The robot's foot comes in two halves with a gap between them. Two of these parts, side by side at 8 mm pitch, bridge the gap and carry the heel.

From the front half's rear face plane, taken as zero, two pieces lie forward, at 0.1 to 7.9 mm and 8.1 to 15.9 mm. Both have 4.9 mm holes, counterbored 6.2 × 0.8 mm at each face. Behind zero is the gap, with the heel's face at −8.1 mm. The heel brings a cross-shaped stub, 4.8 mm with 1.8 mm ribs, that reaches from −8.0 to −0.1 mm and must be held by friction.

If the robot stands on its heel edge, 2.6 N acts 24 mm behind zero, shared by the two parts: about 31 N mm each. Pupils fit and remove it by hand. With one more in a hand of the robot, the total is 100,000 a year.

A separate spacer would leave pupils with another loose piece, so pin and spacer are one acetal moulding.

The spacer is 7.8 mm long and fills the gap. Its flanges are 7.4 mm across, which clears its twin at 8 mm pitch. A 6.0 mm collar in front of them seats in the front half's counterbore. Between the flanges the waist is 6.6 mm. The cross socket runs its whole length and fits 0.05 mm tight on two opposite ribs.

Forward, the pin passes both pieces. A slit of 10.9 mm lets its lips close, and that makes the prongs soft, so the lips are 6.0 mm across with a 65° back. A 5.2 mm bead catches between the two pieces, and ridges of 4.98 mm stop rattle.

Between the socket's floor and the pin's 2.8 mm bore, 1.2 mm stays solid, right where the bending passes.

The model, in build123d:

```python
"""Bush pin. A pin through two beams along +X, with a stop bush along -X."""

import math
from functools import cache
from build123d import *

U = 8.0                             # hole pitch
BEAM_W = 7.4
BEAM_T = 7.8
CBORE_DEPTH = 0.8
WALL = 1.1
FINE_DRAFT = 0.6
AXLE_D, AXLE_RIB = 4.8, 1.8
AXLE_GRIP, AXLE_PLAY = 0.05, 0.05   # two opposite ribs spring a cross hole's wall oval, and the rest is clear: it slides at 10 to 25 N
LEAD_IN = 0.4
END_GAP = 0.1                       # each end of a brick stops this short of the grid
PIN_D, PIVOT_D, PIN_BORE = 4.8, 4.7, 2.8
LIP_D, LIP_W, LIP_L = 5.5, 2.0, 0.5         # a narrow lip on the crown of each prong, and its lead-in
LIP_RAMP = 45
LONG_LIP_D, LONG_LIP_RAMP = 6.0, 65         # a long prong is softer, and needs a higher and steeper lip to hold nearly as well
COLLAR_D = 6.0
COLLAR_L = 1.6
SLIT_W, SLIT_ROOT, LONG_SLIT_ROOT = 1.8, 1.1, 5.0
BEAD_D, BEAD_BACK, BEAD_L = 5.2, 0.5, 1.5   # a second catch further in, ramped both ways
RIDGE_D, RIDGE_W, RIDGE_END = 4.98, 0.6, 6.0
WAIST_D = 6.6
FLANGE_L = 1.2
NOTCH_D, WINDOW_W = 2.0, 1.2


def tan(angle):
    return math.tan(math.radians(angle))


def cross(grow=0.0):
    """Section of a cross axle, or of a hole so much larger."""
    with BuildSketch() as section:
        Rectangle(U, AXLE_RIB + grow)
        Rectangle(AXLE_RIB + grow, U)
        Circle((AXLE_D + grow) / 2, mode=Mode.INTERSECT)
    return section.sketch


@cache
def cross_hole(depth=U / 2, both=True, play=AXLE_PLAY, grip_l=U):
    """The room of a cross hole along Z. It flares from Z = 0, but for two straight seats on the Y axis, which grip as far as grip_l."""
    section = cross(play)
    with BuildPart() as room:
        extrude(section, depth, both=both, taper=-FINE_DRAFT)
        if grip_l:
            with BuildSketch():
                Circle(U / 2)
                Circle((AXLE_D - AXLE_GRIP) / 2, mode=Mode.SUBTRACT)
                Rectangle(2 * U, AXLE_RIB + LEAD_IN, mode=Mode.SUBTRACT)
            extrude(amount=grip_l, both=True, mode=Mode.SUBTRACT)
    return room.part


def turned(profile):
    """The half section of a round piece along X, from its points (x, diameter)."""
    with BuildSketch() as section:
        Polygon((profile[0][0], 0), *[(x, d / 2) for x, d in profile], (profile[-1][0], 0), align=None)
    return section.sketch


@cache
def prong(units=1, friction=True, root=SLIT_ROOT, bead=None):
    """The end of a pin along +X, through so many beams: slit down to root, with a snap lip. bead: where a second catch begins."""
    tip, d = units * U - END_GAP, PIN_D if friction else PIVOT_D
    lip_d, lip_ramp = (LIP_D, LIP_RAMP) if units == 1 else (LONG_LIP_D, LONG_LIP_RAMP)
    crest, ramp = tip - LIP_L, (lip_d - d) / 2 / tan(lip_ramp)
    catch = [(bead, d), (bead + BEAD_BACK, BEAD_D), (bead + BEAD_BACK + END_GAP, BEAD_D), (bead + BEAD_L, d)] if bead else []
    section = turned([(COLLAR_L / 2, d), *catch, (crest - ramp, d), (crest, lip_d), (tip, PIVOT_D - END_GAP)])
    with BuildPart() as part:
        revolve(section, Axis.X)
        with BuildSketch(Plane.YZ):
            Circle(d / 2)
            Rectangle(U, LIP_W)
        extrude(amount=units * U, mode=Mode.INTERSECT)
        if friction:
            with Locations(((units - 1) * U + (SLIT_ROOT + RIDGE_END) / 2, 0, 0)):
                Box(RIDGE_END - SLIT_ROOT, math.sqrt(RIDGE_D**2 - RIDGE_W**2), RIDGE_W)  # friction ridges
        with Locations((tip, 0, 0)):
            Box(2 * (tip - root), SLIT_W, U, mode=Mode.SUBTRACT)
    return part.part


def long_prong():
    return prong(2, root=LONG_SLIT_ROOT, bead=U - END_GAP - CBORE_DEPTH)


def spool():
    """The outside of a bush along X: two flanges, one of them notched, and a waist with a window."""
    end, neck = BEAM_T / 2, BEAM_T / 2 - FLANGE_L
    section = turned([(-end, BEAM_W), (-neck, BEAM_W), (-neck, WAIST_D), (neck, WAIST_D), (neck, BEAM_W), (end, BEAM_W)])
    with BuildPart() as part:
        revolve(section, Axis.X)
        Box(2 * neck - FLANGE_L, WINDOW_W, U, mode=Mode.SUBTRACT)
        with BuildSketch(Plane.YZ.offset(neck)):
            with PolarLocations((WAIST_D + NOTCH_D) / 2 - LEAD_IN, 4, 45):
                Circle(NOTCH_D / 2)
        extrude(amount=FLANGE_L, mode=Mode.SUBTRACT)
    return part.part


head, key, shank = spool(), cross_hole(U, False), long_prong()
with BuildPart() as part:
    with Locations((-U / 2, 0, 0)):
        add(head, rotation=(0, 0, 180))
    with BuildSketch(Plane.YZ.offset(-END_GAP)):
        Circle(COLLAR_D / 2)
    extrude(amount=COLLAR_L / 2 + END_GAP)
    add(shank)
    with Locations((-END_GAP, 0, 0)):
        add(key, rotation=(0, -90, 0), mode=Mode.SUBTRACT)
    with BuildSketch(Plane.YZ.offset(WALL)):
        Circle(PIN_BORE / 2)
    extrude(amount=2 * U, taper=-FINE_DRAFT, mode=Mode.SUBTRACT)

result = part.part
```
